- Holds a depth camera above a robot's gripper, looking forward at the jaws.
- Datum: the tool flange's face (z, forward) and the tool's axis (y, up).
- Two side plates, 58 mm apart over their outsides, have M3 threads at y = 17, z = 66 and 92.
- The camera is 90 x 25 x 25 mm, weighs 75 g, and has a 1/4-20 thread in its underside. That thread belongs at z = 132, y = 47.5.
- Between the plates lies a Ø42 motor. The gripper's body starts at z = 138, up to y = 31, and from z = 146 it is wider than the plates.
- Stems may brush the camera with 20 N, and its aim must not shift.
- 50 a year.

The camera has to sit on the middle line, over a motor that fills the space below. A bridge from plate to plate reaches it from both sides, and a push from the side can't twist it as it would a single arm. It is one U of 2.5 mm 5052 aluminium, laser-cut and bent twice, 58 mm wide inside, so that its legs lie flat on the plates.

Two Ø3.4 holes in each leg, 26 mm apart, fix its angle. The legs lean forward from the screws to the camera, and the top is only 48 mm long, from z = 96 to 144. It ends 2 mm short of the gripper's wide part, and its underside is 14 mm above the body.

The camera's middle lies 43 mm above and 53 mm ahead of the middle of the legs' screws, so 20 N sideways there has a lever of 68 mm and gives 1.4 N m. On two legs some 35 mm wide that is about 19 MPa, a tenth of what 5052-H32 yields at, so the bridge keeps its shape.

A Ø6.6 hole takes the camera's screw from below. This one screw must also keep the camera from swivelling: 20 N on the camera's end, 45 mm out, gives 0.9 N m. Tightened to 3 N m, the screw clamps with about 2.4 kN, and friction of 0.15 at a radius of some 5 mm holds 1.8 N m, so the aim stays. Hand-tight is not enough. The screw gets thread locker and is tightened before the bridge goes onto the plates, as the motor leaves little room for a key afterwards. Check first that the camera's thread is rated for 3 N m.

The model, in build123d:

```python
"""Camera bridge."""

from build123d import *

CLEAR = {2.5: 2.9, 3: 3.4, 4: 4.5, 5: 5.5, 6: 6.6, 8: 9, 10: 11}
BRACKET_T = 2.5
CHANGE_PLATE = (50, 44, 10)
CHEEK_T = 4
CHEEK_SCREW_Y = 16
BRIDGE_SCREW_Z, BRIDGE_TOP, TOOL_CAMERA_Z = (66, 92), 47.5, 132
DOWN = (Align.CENTER, Align.CENTER, Align.MAX)


def facing(at, normal, x=None):
    """A plane through a point; its x runs along X, or along Y if it faces along X."""
    return Plane(at, x_dir=x or ((0, 1, 0) if abs(normal[0]) > 0.9 else (1, 0, 0)), z_dir=normal)


def level(z, way=1):
    return facing((0, 0, z), (0, 0, way))


def outline(points, plane=Plane.XY):
    """A polygon; a third number rounds that corner."""
    if sum(a[0] * b[1] - a[1] * b[0] for a, b in zip(points, [*points[1:], points[0]])) < 0:
        points = points[::-1]
    with BuildSketch() as sketch:
        Polygon(*[p[:2] for p in points], align=None)
        for p in points:
            if len(p) > 2:
                fillet(min(sketch.vertices(), key=lambda v: (v.X - p[0]) ** 2 + (v.Y - p[1]) ** 2), p[2])
    return plane * sketch.sketch


def holes(plane, spots, d, depth, mode=Mode.SUBTRACT):
    """Round holes that run into the plane; with Mode.ADD, bosses."""
    with Locations(*[plane.location * Pos(*s) for s in spots]):
        Cylinder(d / 2, depth, align=DOWN, mode=mode)


def strip(path, t, r, plane):
    """The section of sheet t thick along a centre line, bent with inside radius r."""
    ways = [(Vector(*b) - Vector(*a)).normalized() for a, b in zip(path, path[1:])]
    sides = []
    for side in (1, -1):
        line = []
        for k, p in enumerate(path):
            a, b = ways[max(k - 1, 0)], ways[min(k, len(ways) - 1)]
            q = Vector(*p) + Vector(-(a + b).Y, (a + b).X) * (side * t / 2 / (1 + a.dot(b)))
            bend = a.cross(b).Z * side
            line.append((q.X, q.Y) if abs(bend) < 1e-6 else (q.X, q.Y, r if bend > 0 else r + t))
        sides.append(line)
    return outline(sides[0] + sides[1][::-1], plane)


CHEEK_X = CHANGE_PLATE[0] / 2

t = BRACKET_T
x, top, low = CHEEK_X + CHEEK_T + t / 2, BRIDGE_TOP - t / 2, CHEEK_SCREW_Y - 6
z0, z1, z2 = BRIDGE_SCREW_Z[0] - 9, TOOL_CAMERA_Z - 14, TOOL_CAMERA_Z + 12
with BuildPart() as bridge:
    extrude(strip([(-x, low), (-x, top), (x, top), (x, low)], t, t, level(z0)), z2 - z0)
    extrude(outline([(low, z0, 4), (low, BRIDGE_SCREW_Z[1] + 9, 4), (BRIDGE_TOP - 14, z2), (60, z2), (60, z1 - 22), (BRIDGE_TOP - 10, z1 - 22), (low + 15, z0, 4)], Plane.YZ), 50, both=True, mode=Mode.INTERSECT)
    holes(facing((x + t / 2, 0, 0), (1, 0, 0)), [(CHEEK_SCREW_Y + 1, z) for z in BRIDGE_SCREW_Z], CLEAR[3], 2 * x + t)
    holes(facing((0, BRIDGE_TOP, TOOL_CAMERA_Z), (0, 1, 0)), [(0, 0)], CLEAR[6], t)

result = bridge.part
```
